This part is the spring of a robotic fish's right wing. Datum: the body's top edge at mid-wing; x towards the tail, y outward along the flat part.

Two stretched rubber films, glued underneath, pull with 0.148 N/mm together. They should curl the part by 62° between y = 5 and 24, at about 18 mm radius. Voltage then relaxes them and it flattens by up to 25°, about once a second. Their electrode, 59 × 20 mm with round ends, long side along x, is centred at y = 17; it needs open water and a 2 mm clear rim.

A silicone body is cast round everything below y = 2.5, for up to 96 mm along x. The root stands in notches at y = −6, x = −37 and +43. A 3 mm foil runs down at x = 6 to a 5 mm wide crimp that closes over the part's end at y = −11. Beyond y = 29.5, braces glued under the films keep the part flat. A stiff blade is glued under these from y = 36.5 on, and runs out past the part's edge at y = 60 to 62, from x = −41 to −9.

Cold sea water; ten a year.

The films do the curling, so the part can be cut flat by laser from 0.35 mm oriented PET film and never formed. It is drawn curled, as it rests.

A window of 64 × 25 mm clears the electrode by 2.5 mm all round. It leaves two bridges, together about 28 mm wide at the narrowest, to do the bending. Curling them to 18 mm takes 4,000 × 28 × 0.35³ / 12 / 18 = 22 N mm. The films run straight across the window, about 4 mm below the arch, and give at most 0.148 × 64 × 4 = 38 N mm. Sheet of 0.5 mm would need 65 N mm and stay too flat. The mean strain is 0.175 / 18 = 1.0%.

The root is 94 mm long and reaches down to the notches at y = −6. Four 2.5 mm holes let the silicone rivet it. A lug 7 mm wide carries the foil down to the crimp. Beyond the window, the sheet runs out as a panel over the braces and the blade's foot.

CAD program (FreeCAD, mm):

```python
"""Right elastic frame."""

import math

import FreeCAD as App
import Part
from FreeCAD import Vector

ROOT_ANGLE = 60
ROOT_RUN = 5
ARCH_R = 18  # the frame is strained most at rest, 1.4% at its crown
DROOP = 2
ARCH = math.radians(ROOT_ANGLE + DROOP)
FRAME_T = 0.35  # biaxially oriented PET, 4.0 GPa along the span
ROOT_L = 94
TONGUE = 6  # the root's depth in the body
FEED_X = 6  # the lug's middle, where the foil runs down to the crimp
FEED_W = 7
FEED_DEPTH = 11
FEED_R = 1
FRONT_ARC = [(-ROOT_L / 2, ROOT_RUN), (-45.5, 32.5), (-41, 62)]
SEAM_ARC = [FRONT_ARC[-1], (-25, 62), (-9, 60)]
OUTER_ARC = [SEAM_ARC[-1], (15, 51.5), (38, 39)]
CORNER_ARC = [OUTER_ARC[-1], (42.5, 33.5), (45, 25.5)]
WINDOW_L = 64
WINDOW_W = 25
WINDOW_Y = 17
KEY_D = 2.5  # holes through which the body's silicone rivets the root
KEY_AT = [(side * x, -TONGUE / 2) for side in (-1, 1) for x in (20, 40)]


def arch_end(depth):
    """Where the arch ends in the flat of the layer at that depth."""
    return ROOT_RUN + (ARCH_R - depth) * ARCH


def wing_plane(y, depth, neutral=FRAME_T / 2):
    """The plane that touches the right wing at y of the flat, that deep under its upper face; the flat's coordinates hold in it."""
    rise = math.radians(ROOT_ANGLE)
    turned = min(max((y - ROOT_RUN) / (ARCH_R - neutral), 0), ARCH)
    centre = Vector(0, ROOT_RUN * math.cos(rise) + ARCH_R * math.sin(rise), ROOT_RUN * math.sin(rise) - ARCH_R * math.cos(rise))
    along = Vector(0, math.cos(rise - turned), math.sin(rise - turned))
    normal = Vector(0, -math.sin(rise - turned), math.cos(rise - turned))
    origin = centre + normal * (ARCH_R - depth) - along * (ROOT_RUN + turned * (ARCH_R - neutral))
    return App.Placement(origin, App.Rotation(Vector(1, 0, 0), math.degrees(rise - turned)))


def between(flat, low, high):
    return flat.common(Part.makeBox(2 * ROOT_L, high - low, 2 * FRAME_T, Vector(-ROOT_L, low, -1.5 * FRAME_T)))


def bridge_widths(y):
    """The x ranges of the front and the rear bridge beside the window, at y of the flat."""
    front = Part.Arc(*[Vector(*p) for p in FRONT_ARC]).toShape().Curve
    x_front = front.Center.x - math.sqrt(front.Radius ** 2 - (y - front.Center.y) ** 2)
    x_corner, y_corner = CORNER_ARC[-1]
    x_rear = ROOT_L / 2 + (x_corner - ROOT_L / 2) * (y - ROOT_RUN) / (y_corner - ROOT_RUN)
    r = WINDOW_W / 2
    x_window = WINDOW_L / 2 - r + math.sqrt(r ** 2 - (y - WINDOW_Y) ** 2)
    return (x_front, -x_window), (x_window, x_rear)


def arched(flat):
    """A layer of the right wing: its flat, laid over the root, the arch and the outer panel."""
    steps = 16
    end = arch_end(FRAME_T / 2)

    def across(y, x0, x1, more):
        plane = wing_plane(y, FRAME_T / 2)
        h = FRAME_T / 2 + more
        corners = [(x0, -h), (x1, -h), (x1, h), (x0, h), (x0, -h)]
        return Part.makePolygon([plane.multVec(Vector(x, y, z)) for x, z in corners])

    centre = wing_plane(0, ARCH_R).multVec(Vector(0, ROOT_RUN, 0))
    arch = Part.Face(across(ROOT_RUN, -ROOT_L, ROOT_L, 0)).revolve(centre, Vector(-1, 0, 0), math.degrees(ARCH))

    ys = [ROOT_RUN + (end - ROOT_RUN) * (k / steps) ** 1.5 for k in range(steps + 1)]
    bridges = []
    for i in (0, 1):
        sections = [across(y, *bridge_widths(y)[i], FRAME_T) for y in ys]
        bridges.append(arch.common(Part.makeLoft(sections, True, False, False, 8)))

    panels = []
    for low, high in ((-ROOT_L, ROOT_RUN), (end, ROOT_L)):
        plane = wing_plane(low + 1, 0)
        panels.append(between(flat, low, high).transformed(plane.toMatrix()))
    return panels[0].multiFuse(bridges + panels[1:])


def muscle_flat():
    """The outline that frame and membranes share."""
    edges = [Part.Arc(*[Vector(*p) for p in arc]).toShape() for arc in (FRONT_ARC, SEAM_ARC, OUTER_ARC, CORNER_ARC)]
    points = [
        CORNER_ARC[-1],
        (ROOT_L / 2, ROOT_RUN),
        (ROOT_L / 2, -TONGUE),
        (FEED_X + FEED_W / 2, -TONGUE),
        (FEED_X + FEED_W / 2, -FEED_DEPTH),
        (FEED_X - FEED_W / 2, -FEED_DEPTH),
        (FEED_X - FEED_W / 2, -TONGUE),
        (-ROOT_L / 2, -TONGUE),
        FRONT_ARC[0],
    ]
    edges += Part.makePolygon([Vector(*p) for p in points]).Edges
    flat = Part.Face(Part.Wire(edges)).extrude(Vector(0, 0, -FRAME_T))
    corners = [
        e for e in flat.Edges
        if e.BoundBox.ZLength > FRAME_T / 2 and e.CenterOfMass.y < 0 and abs(e.CenterOfMass.x - FEED_X) < FEED_W
    ]
    flat = flat.makeFillet(FEED_R, corners)
    for x, y in KEY_AT:
        flat = flat.cut(Part.makeCylinder(KEY_D / 2, 2 * FRAME_T, Vector(x, y, -1.5 * FRAME_T)))
    return flat


def frame_flat():
    r = WINDOW_W / 2
    c = WINDOW_L / 2 - r
    z = -1.5 * FRAME_T
    low, high = WINDOW_Y - r, WINDOW_Y + r
    window = Part.Wire([
        Part.LineSegment(Vector(-c, low, z), Vector(c, low, z)).toShape(),
        Part.Arc(Vector(c, low, z), Vector(c + r, WINDOW_Y, z), Vector(c, high, z)).toShape(),
        Part.LineSegment(Vector(c, high, z), Vector(-c, high, z)).toShape(),
        Part.Arc(Vector(-c, high, z), Vector(-c - r, WINDOW_Y, z), Vector(-c, low, z)).toShape(),
    ])
    return muscle_flat().cut(Part.Face(window).extrude(Vector(0, 0, 2 * FRAME_T)))


def make_right_frame():
    """The wing's spring: flat as cut, and held curled only by the stretched membranes under it. Paring its bridges sets the curl."""
    return arched(frame_flat())


result = make_right_frame()
Part.show(result)
```
